Design the arm that links a robot's rocking axle carrier to its rear caster. Datum: the carrier's middle line, at the wheel axle.

The carrier offers a flat seat 32 mm wide, from 8 to 50 mm behind the axle, with M6 threads 7 mm either side of the line, 17 and 41 mm back. The caster's swivel lies 133 mm back and 37.9 mm inward. Its top plate is 77 x 67 mm, the 77 across the robot, with 6.6 mm holes on 61.5 x 51.5 mm; 10 mm spacers fill the height between. A frame wall, its outer face 20 mm inward of the line, is open only from 86 mm back.

The caster pushes up with 220 N when its wheel stands 32 mm behind the swivel, and 360 N when 32 mm ahead. The robot's two sides are mirror images. Indoors; 1,600 pieces a year.

Seat and caster plate are parallel, so a flat plate will do, and a flat plate can be turned over: one part serves both sides. It is laser-cut from 7.94 mm S355, with no bends, and powder-coated.

The arm runs straight back at the seat's width of 32 mm as far as 86 mm, where its outer edge begins to slant in. Only at 99.5 mm does it step inward to a pad the size of the caster's plate, so it crosses the frame wall's line 13 mm behind the start of the opening.

The weakest section is at the rear carrier screws, where two 6.6 mm holes leave 18.8 mm. There 220 N x 124 mm = 27.3 N m gives about 140 MPa in bending, two fifths of the yield stress. The caster stands to one side, so it twists the arm too, and most when its wheel swings inward. It then pushes with some 270 N, between the two loads given: 270 N x 92 mm = 25 N m of bending and 270 N x 70 mm = 19 N m of twist. Together they give about 170 MPa, just under half the yield stress.

The thickness also holds the caster's M6 threads, tapped right through so that they work from either face. A 42 x 32 mm window lightens the pad between them. Corners are rounded to 6 mm.

The model, in build123d:

```python
"""Caster arm. Reaches from the carrier to the rear caster; the right one is the left, turned over."""

from build123d import *

THICK = 3.04
HEAVY = 7.94
CLEAR = {2.5: 2.9, 3: 3.4, 4: 4.5, 5: 5.5, 6: 6.6}  # ISO 273 clearance holes
CASTER_X = 82
CASTER_Y = 133
CASTER_PLATE = (77, 67)
CASTER_HOLES = (61.5, 51.5)
BOX_XS = (92, 140)
PIVOT_FLOAT = 0.1
BUSH_WALL = 1
CARRIER_W = 32
CARRIER_X = BOX_XS[1] - THICK - PIVOT_FLOAT - BUSH_WALL - CARRIER_W / 2
ARM_SEAT = (8, 50)
ARM_SCREWS = (14, 24)
ARM_WINDOW = (42, 32)
ARM_R = 6
WEB_NOTCH = (86, 135)
FRONT_CASTER_BOLTS, REAR_CASTER_BOLTS = ([tuple(Pos(s * CASTER_X, t * CASTER_Y).position + p.position)[:2] for s in (1, -1) for p in GridLocations(*CASTER_HOLES, 2, 2)] for t in (-1, 1))
ARM_BOLTS = [(p.position.X, sum(ARM_SEAT) / 2 + p.position.Y) for p in GridLocations(*ARM_SCREWS, 2, 2)]
PAD_BOLTS = [(x - CARRIER_X, y) for x, y in REAR_CASTER_BOLTS[:4]]

x, half, (w, h) = CASTER_X - CARRIER_X, CARRIER_W / 2, (size / 2 for size in CASTER_PLATE)
with BuildPart() as arm:
    with BuildSketch() as outline:
        Polygon((-half, ARM_SEAT[0]), (half, ARM_SEAT[0]), (half, WEB_NOTCH[0]), (x + w, CASTER_Y - h + ARM_R), (x + w, CASTER_Y + h), (x - w, CASTER_Y + h), (x - w, CASTER_Y - h), (-half, CASTER_Y - h), align=None)
        fillet(outline.vertices(), ARM_R)
        with Locations((x, CASTER_Y)):
            RectangleRounded(*ARM_WINDOW, ARM_R, mode=Mode.SUBTRACT)
        for d, places in ((CLEAR[6], ARM_BOLTS), (6, PAD_BOLTS)):
            with Locations(*places):
                Circle(d / 2, mode=Mode.SUBTRACT)
    extrude(amount=HEAVY / 2, both=True)

result = arm.part
```
